- One side of a robot's upper arm, from shoulder to elbow; 200 yearly, indoors.
- Datum: shoulder axis, elbow toward −x, z up.
- Shoulder hub, outside: pilot Ø47 × 3, eight M3 on Ø19, two Ø3 dowels on Ø21.5; 50 N m at stall.
- Elbow, x −215.5: bearing Ø22 × 6, flush outside, flange Ø25 × 1.5 inward.
- Spacers to the opposite plate, spigots Ø5 × 2, each held by an M3 screw from outside: x −157, −99.7, −42.4 at z 17.5; x −178.4, −121.1, −63.8 at z −30.5. Elbow stop, same spigot and screw: (−188.8, 0).
- Belt tensioner: M3 at (−78, 7), sliding 6 mm.
- Elbow switch: M2 at x −176.9, z 26.5 and 17, sliding 4.5 mm.
- Cable Ø7.5 tied inside at (−47, 3), (−78, −17).
- The shoulder's cheek, which the plate swings past, lies 2 mm outside it: screw heads and ties must be sunk.
- Folded, the lower edge, z −35, lands on a pin at x −112. A switch roller needs a slope from (−22, −35) up to the nose.

The distance between hub and elbow bearing must match the opposite plate, or the elbow binds. Both seats are bored in one set-up, in a plate milled from aluminium.

Bending hardly matters: 50 N m on the 57 mm deep section beside the window gives about 10 MPa. The hub sets the 10 mm thickness, because 7 mm of M3 thread remains under its pilot. At 2.5 kN preload and 0.15 friction the eight screws hold 28 N m. The two dowels take the other 22 N m at 1 kN each, or 71 MPa on their 4.7 mm depth.

The bearing goes in from inside until its flange seats. Reamed Ø5 seats take the spacers' spigots and line up the two plates.

The top edge runs at z 22 and rises to 31 near the elbow, where the switch's upper slot needs metal. A straight slope runs from the heel to the R25 nose for the roller. The cable's ties lie in shallow recesses outside.

The model, in build123d:

```python
"""Far upper plate."""

import math
from functools import cache
from typing import NamedTuple
from build123d import *

SHOULDER_X, SHOULDER_Z = 72, 210  # shoulder axis from the foot of the waist's axis
UPPER_ARM = 215.5  # shoulder axis to elbow axis
UPPER_TILT = -1
EDGE = 0.4  # broken edges and lead-ins
PRESS = 0.01
PITCH = {2: 0.4, 2.5: 0.45, 3: 0.5, 4: 0.7, 6: 1.0}  # ISO coarse
CLEARANCE = {2: 2.4, 2.5: 2.9, 3: 3.4, 4: 4.5, 6: 6.6}
HEAD = {2: 3.8, 2.5: 4.5, 3: 5.5, 4: 7}  # ISO 4762
KEY = {2: 1.5, 2.5: 2, 3: 2.5, 4: 3}
COUNTERBORE = {2.5: 4.9, 3: 6.2, 4: 7.6}
SINK = {2.5: 2.7, 3: 3.3, 4: 4.3}
SLOT_W, SWITCH_SLOT_W = 6.2, 2.6  # sunk slots: room for the head, and for an M2 shank
PIN_PLAY, PIN_ROOM, REAM_STOCK = 0.02, 0.5, 0.2  # of a dowel in the piece that slides onto it; room beyond a dowel's tip, and beyond a reamer's; what the drill leaves on the diameter
SPIGOT_D, SPIGOT_L = 5, 2  # on a turned piece that one screw holds to a plate
LEVER_T = 0.3
TAG_PLACES = (-0.4, 0.04, 0.4)
LEVER_PRESSED = 3.5


class Bearing(NamedTuple):
    bore: float
    od: float
    width: float
    flange: float = 0
    flange_t: float = 0

    @property
    def inner_od(self):
        return self.bore + 0.32 * (self.od - self.bore)


class Gear(NamedTuple):
    """A strain wave set: spline, its bolt circle, the cup's length, its boss with screws and dowels, and the wave generator's hub."""
    od: float
    width: float
    pcd: float
    holes: int
    teeth_d: float
    cup: float
    boss: float
    boss_t: float
    boss_pcd: float
    boss_holes: int
    pin_pcd: float
    hub: float
    hub_l: float
    bore: float
    ratio: int


class Switch(NamedTuple):
    """A microswitch: its case, its holes, and its lever's hinge, length and roller."""
    length: float
    height: float
    thick: float
    below: float
    holes: float
    hinge: tuple
    reach: float
    rise: float = 0
    roller: float = LEVER_T

    @property
    def tip(self):
        """Where the lever is touched once it is pressed home, from between the holes."""
        return Vector(self.reach, self.rise).rotate(Axis.Z, LEVER_PRESSED) + self.hinge + (0, self.roller / 2)

    @property
    def tags(self):
        return [share * self.length for share in TAG_PLACES]


ELBOW_BEARING = Bearing(10, 22, 6, 25, 1.5)
SHOULDER_GEAR = Gear(60, 5, 54, 8, 43.2, 7.5, 27, 2, 19, 8, 21.5, 14, 2.7, 8, 100)  # size 17, short cup
CLAMP_T = 1.5
LEVER_SWITCH = Switch(19.8, 10.2, 6.4, 2.9, 9.5, (-8.6, 7.6), 16)
TRUNK_D = 7.5
TIE_HOLE = 3.4
SHOULDER_HUB_PILOT = 47
SHOULDER_HUB_PILOT_L = 3
OUTPUT_BEARING_Y = 52  # inner face of the bearing round the shoulder hub; the foot of the gear's cup is level with it
SHOULDER_SPLINE_Y = OUTPUT_BEARING_Y + SHOULDER_GEAR.cup
UPPER_Y, UPPER_T = 51.5, 10
UPPER_IN = UPPER_Y - UPPER_T
UPPER_TOP, UPPER_END, UPPER_NOSE, UPPER_NECK, UPPER_HEEL = 22, 35, 25, (-30, -42), -22
UPPER_HUMP, UPPER_HUMP_X, UPPER_BLEND = 31, (-149, -166), 10
UPPER_WINDOW, UPPER_WINDOW_Z, UPPER_WINDOW_W = (-177, -92), -7, 21.5
UPPER_SPACER_PITCH = 57.3
UPPER_SPACERS = [(x + k * UPPER_SPACER_PITCH, z) for x, z in ((-157, 17.5), (-178.4, -30.5)) for k in range(3)]
TENSION_PIVOT = (-78, 7)
TENSION_SLOT_L = 6
ELBOW_SWITCH_X = 37.2
ELBOW_SWITCH_Z = 21.7
ELBOW_SLOT_L = 4.5
STOP_R = 26.7
ARM_TIES = ((-47, 3, 32), (-78, -17, 20))  # x, z and slope of two ties through the far plate: one ends the trunk's loop, one holds the trunk below the belt
ARM_TIE_RECESS_W, ARM_TIE_RECESS_H = 4, 1.5  # they lie sunk in its outer face
TIE_T = 1
SHOULDER = Pos(SHOULDER_X, 0, SHOULDER_Z)
UPPER = SHOULDER * Rot(0, UPPER_TILT, 0)
ELBOW_PIN = UPPER * Pos(-UPPER_ARM, 0, 0)
UP = (0, 0, 1)
NEAR = (0, -1, 0)
FAR = (0, 1, 0)
FRONT = (1, 0, 0)
SIDES = (-1, 1)
HANG = (Align.CENTER, Align.CENTER, Align.MAX)


def at(x, y, z, way=UP):
    """A place whose own z points the given way."""
    return Location(Plane((x, y, z), x_dir=FAR if way[0] else FRONT, z_dir=way))


def outside(x, y, z, side):
    """A place on the near (-1) or far (1) side of a link, facing outward."""
    return at(x, side * y, z, (0, side, 0))


def circle_of(place, pcd, count, start=0):
    return [place * Rot(0, 0, start + 360 * k / count) * Pos(pcd / 2, 0, 0) for k in range(count)]


def pair_of(place, pitch):
    return [place * Pos(u * pitch / 2, 0, 0) for u in SIDES]


def polar(radius, degrees):
    return radius * math.cos(math.radians(degrees)), radius * math.sin(math.radians(degrees))


def tangent(point, radius, turn):
    """Where a line from the point touches a circle about the origin, going round it the way of turn."""
    return polar(radius, math.degrees(math.atan2(point[1], point[0]) + turn * math.acos(radius / math.hypot(*point))))


def turned(axis, *corners):
    """Revolves a section about X, Y or Z. A corner is (diameter, place along the axis), with its chamfer if it has one."""
    spots, points = [Vector(c[0] / 2, c[1]) for c in corners], []
    for k, (spot, corner) in enumerate(zip(spots, corners)):
        neighbours = spots[k - 1], spots[(k + 1) % len(spots)]
        points += [spot + (other - spot).normalized() * corner[2] for other in neighbours] if len(corner) > 2 else [spot]
    with BuildSketch({"X": Plane.YX, "Y": Plane.XY, "Z": Plane.XZ}[axis]) as section:
        Polygon(*points, align=None)
    revolve(section.sketch, getattr(Axis, axis))


def drill(places, d, depth):
    with Locations(*places):
        Cylinder(d / 2, depth, align=HANG, mode=Mode.SUBTRACT)


def seat(place, d, depth):
    """A bore for a bearing or a pilot, with its lead-in."""
    drill([place], d, depth)
    with Locations(place):
        Cone(d / 2, d / 2 + EDGE, EDGE, align=HANG, mode=Mode.SUBTRACT)


def tap(places, d, depth):
    """A blind thread; its core hole goes two pitches further."""
    drill(places, d, depth)
    drill(places, d - PITCH[d], depth + 2 * PITCH[d])


def ream(places, d, depth):
    """A blind reamed hole; the drill goes a little further."""
    drill(places, d, depth)
    drill(places, round(d - REAM_STOCK, 1), depth + PIN_ROOM)


def sunk_slot(place, length, width, thick):
    """A slot for a screw that slides, with room for its head."""
    for across, depth in ((SLOT_W, SINK[3]), (width, thick)):
        with BuildSketch(Plane(place)) as slot:
            SlotCenterToCenter(length, across)
        extrude(slot.sketch, -depth, mode=Mode.SUBTRACT)


def window(ends, z, width):
    with Locations((sum(ends) / 2, z)):
        SlotOverall(ends[1] - ends[0], width, mode=Mode.SUBTRACT)


def side_plate(outline, side, y, thick):
    """Extrudes an outline, drawn on XZ, to a plate whose outer face lies at y on that side, and breaks that face's edges."""
    plate = extrude(Pos(0, side * y, 0) * outline, thick, dir=(0, -side, 0))
    chamfer(plate.faces().sort_by(Axis.Y)[-(side > 0)].edges(), EDGE)


class Fasteners:
    """Copies of one size that go in together, each at its seat in a link's frame."""

    def __init__(self, piece, d, length, body, frame, seats):
        self.piece, self.d, self.length, self.body, self.frame, self.seats = piece, d, length, body, frame, seats
        first = sum(len(s.seats) for s in self.sets if s.piece == piece)
        self.names = [f"{piece}-{first + k + 1}" for k in range(len(seats))]
        self.sets.append(self)

    def places(self, frame=None, lift=0):
        shift = frame.inverse() * self.frame if frame is not None else Location()
        return [shift * s * Pos(0, 0, lift) for s in self.seats]


class Screws(Fasteners):
    """A set of socket cap screws; it also cuts their holes in the piece being built."""
    sets, kind, standard = [], "Screw", "ISO4762"

    def __init__(self, d, length, body, frame, seats):
        super().__init__(f"{self.kind} M{d}x{length}", d, length, body, frame, seats)

    def make(self):
        return make_screw(self.d, self.length)

    def clear(self, frame=None):
        drill(self.places(frame), CLEARANCE[self.d], self.length + self.d)

    def sunk(self, frame=None, d=None):
        self.clear(frame)
        drill(self.places(frame, 3 * self.d), d or COUNTERBORE[self.d], 3 * self.d)

    def tapped(self, frame=None):
        tap(self.places(frame), self.d, self.length + 1.5 * PITCH[self.d])

    def tapped_through(self, frame=None):
        drill(self.places(frame), self.d, self.length + self.d)

    @classmethod
    def copies(cls, d, length):
        return [s.frame * place * s.make() for s in cls.sets if (s.kind, s.d, s.length) == (cls.kind, d, length) for place in s.seats]


class Pins(Fasteners):
    """A set of dowels, pressed that deep into their host, on whose face the seats lie; it also cuts their holes in the piece being built."""
    sets = []

    def __init__(self, d, length, depth, host, body, frame, seats):
        super().__init__(f"Dowel {d}x{length}", d, length, body, frame, seats)
        self.depth, self.host, self.out = depth, host, length - depth

    def pressed(self, frame=None):
        ream(self.places(frame), self.d - PRESS, self.depth)

    def sliding(self, frame=None):
        ream(turned_over(self.places(frame)), self.d + PIN_PLAY, self.out + PIN_ROOM)

    @staticmethod
    def copies(d, length):
        return [s.frame * place * make_dowel(d, length) for s in Pins.sets if (s.d, s.length) == (d, length) for place in s.places(lift=-s.depth)]


SHOULDER_GEAR_AT = at(0, SHOULDER_SPLINE_Y, 0, FAR)
ARM_TIES_AT = [outside(x, UPPER_Y, z, 1) * Rot(0, 0, 90 - slope) for x, z, slope in ARM_TIES]  # their own x lies across the trunk


def turned_over(places):
    return [place * Rot(180, 0, 0) for place in places]


def cup_seats(place, gear):
    return circle_of(place * Pos(0, 0, gear.boss_t + CLAMP_T - gear.cup), gear.boss_pcd, gear.boss_holes)


def cup_pins(place, gear, under=0):
    """Two dowels between the cup's screws, on a face that lies so far under its foot."""
    return circle_of(place * Pos(0, 0, -gear.cup - under), gear.pin_pcd, 2, 180 / gear.boss_holes)


SHOULDER_CUP_SCREWS = Screws(3, 14, "upper arm", UPPER, cup_seats(SHOULDER_GEAR_AT, SHOULDER_GEAR))
UPPER_SCREWS = {side: Screws(3, 14, "upper arm", UPPER, [outside(x, UPPER_Y - SINK[3], z, side) for x, z in UPPER_SPACERS]) for side in SIDES}
STOP_SCREWS = {side: Screws(3, 10, "upper arm", ELBOW_PIN, [outside(STOP_R, UPPER_Y - SINK[3], 0, side)]) for side in SIDES}
SHOULDER_HUB_BACK = UPPER_Y - SHOULDER_HUB_PILOT_L
SHOULDER_CUP_PINS = Pins(3, 10, 4.7, "Far upper plate", "upper arm", UPPER, cup_pins(SHOULDER_GEAR_AT, SHOULDER_GEAR, OUTPUT_BEARING_Y - SHOULDER_HUB_BACK))


def elbow_end(top):
    """The round end of an upper arm plate, from its top edge to its lower one."""
    start = (math.sqrt(UPPER_END**2 - top**2) - UPPER_ARM, top)
    ThreePointArc(start, (-UPPER_ARM - UPPER_END, 0), (-UPPER_ARM, -UPPER_END))
    return start


def spigot_seats(side):
    """Reamed seats in a plate's inner face: the spacers' spigots put the two plates' bores in line."""
    ream([at(x, side * UPPER_IN, z, (0, -side, 0)) for x, z in (*UPPER_SPACERS, (STOP_R - UPPER_ARM, 0))], SPIGOT_D, SPIGOT_L + PIN_ROOM)


@cache
def make_screw(d, length):
    with BuildPart() as screw:
        turned("Z", (0, -length), (d, -length, 0.12 * d), (d, 0), (HEAD[d], 0), (HEAD[d], d, 0.1 * d), (0, d))
        with BuildSketch(Plane.XY.offset(d)):
            RegularPolygon(KEY[d] / 2, 6, major_radius=False)
        extrude(amount=-0.55 * d, mode=Mode.SUBTRACT)
    return screw.part


@cache
def make_dowel(d, length):
    with BuildPart() as pin:
        turned("Z", (0, 0), (d, 0, 0.1 * d), (d, length, 0.1 * d), (0, length))
    return pin.part


heel, neck = (UPPER_HEEL, -UPPER_END), (UPPER_NECK[1], UPPER_TOP)
low, high = tangent(heel, UPPER_NOSE, 1), tangent(neck, UPPER_NOSE, -1)
with BuildPart() as plate:
    with BuildSketch(Plane.XZ, mode=Mode.PRIVATE) as outline:
        with BuildLine():
            start = elbow_end(UPPER_HUMP)
            Polyline((-UPPER_ARM, -UPPER_END), heel, low)
            ThreePointArc(low, (UPPER_NOSE, 0), high)
            Polyline(high, neck, (UPPER_HUMP_X[0], UPPER_TOP), (UPPER_HUMP_X[1], UPPER_HUMP), start)
        make_face()
        fillet([v for v in outline.vertices() if min(abs(v.X - x) for x in (*UPPER_HUMP_X, start[0], neck[0])) < 0.01], UPPER_BLEND)
        window(UPPER_WINDOW, UPPER_WINDOW_Z, UPPER_WINDOW_W)
    side_plate(outline.sketch, 1, UPPER_Y, UPPER_T)
    seat(outside(0, UPPER_Y, 0, 1), SHOULDER_HUB_PILOT, SHOULDER_HUB_PILOT_L)
    seat(at(-UPPER_ARM, UPPER_IN, 0, NEAR), ELBOW_BEARING.flange + 1, UPPER_T - ELBOW_BEARING.width + ELBOW_BEARING.flange_t)
    seat(outside(-UPPER_ARM, UPPER_Y, 0, 1), ELBOW_BEARING.od - PRESS, UPPER_T)
    sunk_slot(outside(TENSION_PIVOT[0], UPPER_Y, TENSION_PIVOT[1], 1), TENSION_SLOT_L, CLEARANCE[3], UPPER_T)
    for side in SIDES:
        sunk_slot(outside(ELBOW_SWITCH_X + 1.4 - UPPER_ARM, UPPER_Y, ELBOW_SWITCH_Z + side * LEVER_SWITCH.holes / 2, 1), ELBOW_SLOT_L, SWITCH_SLOT_W, UPPER_T)
    for place in ARM_TIES_AT:
        with BuildSketch(Plane(place)):
            SlotCenterToCenter(TRUNK_D + TIE_T, ARM_TIE_RECESS_W)
        extrude(amount=-ARM_TIE_RECESS_H, mode=Mode.SUBTRACT)
        drill(pair_of(place, TRUNK_D + TIE_T), TIE_HOLE, UPPER_T)
    SHOULDER_CUP_SCREWS.tapped_through()
    SHOULDER_CUP_PINS.pressed()
    UPPER_SCREWS[1].sunk()
    STOP_SCREWS[1].sunk(UPPER)
    spigot_seats(1)

result = plate.part
```
